Fixed earthed guard between the live poles of a 10 kV switch and its hand-operated drive. Heights are above the floor, distances out from the plane of the terminals.

- It stands on the floor and meets a post whose face is 507 mm out. Its drive-side face is 141 mm from the nearest live bar; 120 mm must remain.
- The switch is lowered in from above, 30 mm further out than it finally sits. A 25.4 mm shaft crosses the guard's plane, finally 35 mm out.
- A removable panel on the drive side closes the rest. It reaches 165 mm out, with M5 threads 150 mm out, at heights of 236, 1036 and 1836 mm. Its screws come from the live side.
- A ledge at 1960 mm, from 140 to 500 mm out, bears on the guard with 50 N.
- The roof's ribs come down to 2438 mm.
- Welded surroundings may be 1 mm out of place.
- 120 a year.

The guard must screen the drive from live metal, yet let a complete switch come down past it. So the fixed part starts 135 mm out. While it is lowered, the switch's shaft reaches 35 + 30 + 12.7 = 78 mm, which leaves 57 mm. A sheet that ran back to the wall would block the shaft.

I cut it from 2.28 mm S235 sheet, 372 mm wide and 2436 mm high, and weld it to floor and post. The top ends 2 mm under the level of the roof's ribs. The sheet takes only its own thickness from the gap to the live bar: 141 − 2.3 = 138.7 mm, against the 120 mm required.

The removable panel overlaps the rear edge by 30 mm. Three holes lie in the middle of that lap, 15 mm from the edge. They are 7 mm for M5 screws, which allows 1 mm each way for welded parts that have moved.

The ledge's 50 N is little for a sheet held at floor and post, so it stays flat, without folds.

CAD program (OpenSCAD, mm):

```openscad
// Fixed guard between the switch's poles and its drive.
// X runs outward from the rear edge, which lies 135 mm out from the terminals; Y runs up from the floor, and Z toward the drive.
// FLOOR, GUARD_TOP and INFILL_BOLT_Z are heights above the ground, which lies 164 mm below the floor.

$fn = 96;

SHEET = 2.28;
PLATE_3 = 3.04;
CHANNEL = [76.2, 38.1, 5];
BLOCK_H = 85;
FLOOR = BLOCK_H + CHANNEL[0] + PLATE_3;
PARTITION_Y = [853, 1937];
WALL_RAIL = [76.2, 38.1, 5];
POST_H = 130;
TERMINAL_Y = PARTITION_Y[1] + SHEET / 2 + WALL_RAIL[0] + CHANNEL[1] + POST_H;
BAY_POST = [50.8, 50.8, 5];
BAY_POST_Y = 2715;
GUARD_TOP = 2600;
BAY_FACE = BAY_POST_Y + BAY_POST[0] / 2;
BAY_SIDE_D = 135;
INFILL_LAP = 30;
INFILL_BOLT_Z = [400, 1200, 2000];
SCREEN_HOLE = 7;

module circles(d, spots = [[0, 0]]) {
    for (spot = spots)
        translate(spot) circle(d = d);
}

// A flat piece on z = 0, with its holes as children.
module guard_sheet(w, h) {
    linear_extrude(SHEET)
        difference() {
            square([w, h]);
            children();
        }
}

guard_sheet(BAY_FACE - BAY_POST[0] - TERMINAL_Y - BAY_SIDE_D, GUARD_TOP - FLOOR)
    circles(SCREEN_HOLE, [for (z = INFILL_BOLT_Z) [INFILL_LAP / 2, z - FLOOR]]);
```
